There is a 2 mm gap between a carriage and the channel it runs in, open upward on both sides, and dirt falls through it onto the balls. Close it without adding friction.

Heights are from the channel's base, distances out from the carriage's flank. The flank is upright and flat. The channel's wall starts 2 mm out, its inner edge is bevelled by 1 mm, and its flat top is at height 28. The carriage with its end caps is 96 mm long. Its flank has M2 threads at height 36.5, 34 mm to either side of the middle. A load saddle hangs outside: its inner face is 3.5 mm out, from height 30.5 up to 44.5, and below 30.5 the space is free. Speed 450 mm/s, no load but dust. Make 800 a year.

A strip that roofs the gap without touching does the job, so this is an angle of 0.8 mm DC01, laser-cut with one bend and blackened.

The upright leg lies on the flank up to height 39 and takes two M2 screws. With 0.8 mm of sheet and a 1.6 mm head, they stand 2.4 mm out, 1.1 inside the saddle.

The foot reaches 5.5 mm out, past the gap and the bevel and 2.5 mm over the wall's flat top. It runs 0.4 mm above that top: no friction, and only fine dust gets under. Its upper face is at 29.2, below the saddle. The inside bend radius is 0.8 mm, equal to the sheet. At 96 mm long it covers the end caps too.

CAD program (build123d, mm):

```python
"""Side shield. Its back, y = 0, lies on the block's flank; its foot covers the gap to the rail's wall, and runs just clear of it."""

from build123d import *

SHIELD_SCREW_X = 34
SHIELD_SCREW_Z = 36.5
SHIELD_L, SHIELD_T, SHIELD_BEND_R = 96, 0.8, 0.8
SHIELD_TOP, SHIELD_BOTTOM, SHIELD_FOOT = 39, 28.4, 5.5
CLEARANCE = {2: 2.4, 2.5: 2.9, 3: 3.4, 4: 4.5, 6: 6.6}

with BuildPart() as shield:
    with BuildSketch(Plane.YZ) as section:
        Polygon((0, SHIELD_BOTTOM), (SHIELD_FOOT, SHIELD_BOTTOM), (SHIELD_FOOT, SHIELD_BOTTOM + SHIELD_T), (SHIELD_T, SHIELD_BOTTOM + SHIELD_T), (SHIELD_T, SHIELD_TOP), (0, SHIELD_TOP), align=None)
        fillet(section.vertices().group_by(Axis.X)[1].sort_by(Axis.Y)[0], SHIELD_BEND_R)
        fillet(section.vertices().group_by(Axis.X)[0].sort_by(Axis.Y)[0], SHIELD_BEND_R + SHIELD_T)
    extrude(amount=SHIELD_L / 2, both=True)
    with Locations(Plane.XZ), Locations((-SHIELD_SCREW_X, SHIELD_SCREW_Z), (SHIELD_SCREW_X, SHIELD_SCREW_Z)):
        Hole(CLEARANCE[2] / 2)

result = shield.part
```
